Needed: the cover plate over the electronics bay of a 7 kg camera drone, 3,000 a year. Datum: the centre of the bay, x across, y aft.

- It rests on eight round standoffs, 6 mm across with M3 threads, at (±17.0, ±58.3) and (±26.5, ±116).
- It covers boards up to 58 mm wide, and a camera tray whose front is at y = −122.
- Its top takes eight adhesive pads, 24 × 25 mm, at (±22, ±29) and (±22, ±91.5), and is otherwise to stay flat.
- One person may lift the whole aircraft by it: 70 N.
- The boards below give off heat, and their leads should be visible for inspection.
- Used in sun and dust, kept out of rain.

Lifting decides the thickness. The longest span is 117 mm, between the middle standoffs. With 70 N at its centre the moment is 70 × 117 / 4 = 2,050 N mm. A window 19 mm wide leaves 49 mm of a 68 mm deck, and at 3 mm that gives 73.5 mm³ and 28 MPa. 5052-H32 stands this well.

The deck is 244 mm long, which puts its edge 6 mm beyond the end standoffs' centres and level with the tray's front. Four windows lie on the centre line, clear of pads and screws. They let warm air out, show the leads and save about 17 g.

The screw holes are countersunk, so the heads end flush with the top. The outline and windows are laser-cut; the eight holes are drilled and countersunk afterwards, and the plate is tumbled.

CAD program (CadQuery, mm):

```python
"""Top deck."""

import math
import cadquery as cq

CORNERS = [(1, -1), (-1, -1), (-1, 1), (1, 1)]  # front left, front right, rear right, rear left
CLEAR_M3 = 3.4
SINK_M3 = 6.72  # ISO 10642 head
MOTOR_X, MOTOR_Y = 226, 201
PLATE_T = 3
ARM_ANGLE = 35
ARM_SPACER = (253, 3)
NOSE_R = 8
DECK_W, DECK_L = 68, 244
DECK_WINDOW_W, DECK_WINDOWS = 19, [(-105, -66), (-23, 23), (62, 78), (90, 102)]
END_SPACER = (26.5, 116)


def along_arm(s, t=0.0, sx=1, sy=1):
    """Airframe x and y of the point s along an arm and t toward its outer edge."""
    c, n = math.cos(math.radians(ARM_ANGLE)), math.sin(math.radians(ARM_ANGLE))
    return sx * (MOTOR_X - s * c - t * n), sy * (MOTOR_Y - s * n + t * c)


MID_SPACERS = [along_arm(*ARM_SPACER, *c) for c in CORNERS]
END_SPACERS = [(sx * END_SPACER[0], sy * END_SPACER[1]) for sx, sy in CORNERS]
SPACERS = MID_SPACERS + END_SPACERS

deck = (
    cq.Workplane("XY")
    .box(DECK_W, DECK_L, PLATE_T, centered=(True, True, False))
    .edges("|Z and <Y")
    .fillet(NOSE_R + 1)
    .edges("|Z and >Y")
    .fillet(NOSE_R - 1)
)
for front, rear in DECK_WINDOWS:
    window = (
        cq.Workplane("XY", origin=(0, (front + rear) / 2, 0))
        .box(DECK_WINDOW_W, rear - front, PLATE_T, centered=(True, True, False))
        .edges("|Z")
        .fillet(2)
    )
    deck = deck.cut(window)

result = (
    deck.faces(">Z")
    .workplane(origin=(0, 0, PLATE_T))
    .pushPoints(SPACERS)
    .cskHole(CLEAR_M3, SINK_M3, 90)
)
```
